Design one of the two hinged blades of a small quadcopter rotor that turns anticlockwise seen from above. The blade swings on a 2.4 mm pin, 6 mm from the rotor axis, in a gap of 1.8 mm between two plates, and spin alone throws it out. It lifts 0.16 N at 5,900 rpm in a hover and 0.27 N at 7,650 rpm. The tip must stay within 65 mm of the rotor axis, because a headlamp's barrel stands 67 mm from the axis of a front rotor at the height of the tip, and for storage the blade lies back along an arm about 80 mm long. Beginners will hit furniture, branches and fingers with it. 800,000 of this hand are needed a year.

Beginners' crashes decide the material: PP bends and springs back where a stiffer plastic would snap. Edges 0.7 mm thick are blunt for fingers and fill easily in the mould.

A large rotor hovers on less power, so the blade reaches 56 mm from its pin, 62 mm from the axis. The inner part moves more slowly through the air and therefore stands steeper: 21° at 13 mm from the pin, falling to 12° at the tip. The chord narrows from 14.5 to about 7 mm and the thickness from 1.3 to 0.9 mm, which keeps mass away from the tip.

The eye is 1.64 mm thick, 0.16 mm less than the gap, with a 2.6 mm bore, so it swings freely. About 0.54 g at 30 mm and 801 rad/s pulls with 10 N. Beside the bore there are 2 x 2.2 x 1.64 = 7.2 mm² of plastic, so the stress is only 1.4 MPa.

The model, in CadQuery:

```python
"""Anticlockwise blade, about its pin: +x points to the tip, +y the way it turns, z = 0 is the middle of the eye. The rotor axis lies at x = -6."""

import math
import cadquery as cq

PIN_D = 2.4
EYE_R, EYE_T, TONGUE_L = 3.5, 1.64, 11.0
BLADE_ROOT = [(2.0, 2.3, -2.4, 0, 1.1, 0), (6.5, 3.9, -4.8, 9, 1.2, 0.2), (13, 5.7, -7.8, 21, 1.3, 0.6)]
BLADE_SPAN = [BLADE_ROOT[-1], (27, 5.2, -6.3, 18, 1.15, 1.1), (42, 4.6, -4.6, 15, 1.0, 1.6), (57, 4.0, -2.9, 12, 0.9, 2.1)]
BLADE_TIP = [(56.8, 4.4, 2.2), (55.6, -1.6, 3.0), (50, -5.0)]
BLADE_EDGE, BLADE_CAMBER = 0.7, 0.04  # blunt edges


def blade_line(row):
    """Leading edge, crown and trailing edge of a blade section's mean line, as (y, z)."""
    _, lead, trail, pitch, _, droop = row
    slope, middle = math.tan(math.radians(pitch)), (lead + trail) / 2
    return [(lead, lead * slope - droop), (middle, middle * slope - droop + BLADE_CAMBER * (lead - trail) * bool(pitch)), (trail, trail * slope - droop)]


def blade_section(row):
    halves = (BLADE_EDGE / 2, row[4] / 2, BLADE_EDGE / 2)
    upper = [(y, z + h) for (y, z), h in zip(blade_line(row), halves)]
    lower = [(y, z - h) for (y, z), h in zip(blade_line(row), halves)]
    return (
        cq.Workplane("YZ", origin=(row[0], 0, 0))
        .moveTo(*upper[0])
        .threePointArc(upper[1], upper[2])
        .lineTo(*lower[2])
        .threePointArc(lower[1], lower[0])
        .close()
        .val()
    )


def blade_skin():
    root, span = (cq.Solid.makeLoft([blade_section(row) for row in rows]) for rows in (BLADE_ROOT, BLADE_SPAN))
    return cq.Workplane(obj=root).union(cq.Workplane(obj=span))


def make_blade_ccw():
    corners = [(0, 10), (BLADE_TIP[0][0] - 9, 10), (BLADE_TIP[0][0] - 6, BLADE_TIP[0][1]), *[p[:2] for p in BLADE_TIP], (0, -20)]
    trim = cq.Workplane("XY").polyline(corners).close().extrude(10, both=True)
    for x, y, radius in BLADE_TIP[:2]:
        trim = trim.edges(cq.selectors.NearestToPointSelector((x, y, 0))).fillet(radius)

    eye = (
        cq.Workplane("XY", origin=(0, 0, -EYE_T / 2))
        .moveTo(0, EYE_R)
        .spline(
            [(0.55 * TONGUE_L, 0.75 * EYE_R), (TONGUE_L, 0), (0.55 * TONGUE_L, -0.75 * EYE_R), (0, -EYE_R)],
            tangents=[(1, 0), (-1, 0)],
            includeCurrent=True,
        )
        .threePointArc((-EYE_R, 0), (0, EYE_R))
        .close()
        .extrude(EYE_T)
    )
    pin_hole = cq.Workplane("XY").circle((PIN_D + 0.2) / 2).extrude(EYE_T, both=True)
    return blade_skin().intersect(trim).union(eye).cut(pin_hole)


result = make_blade_ccw()
```
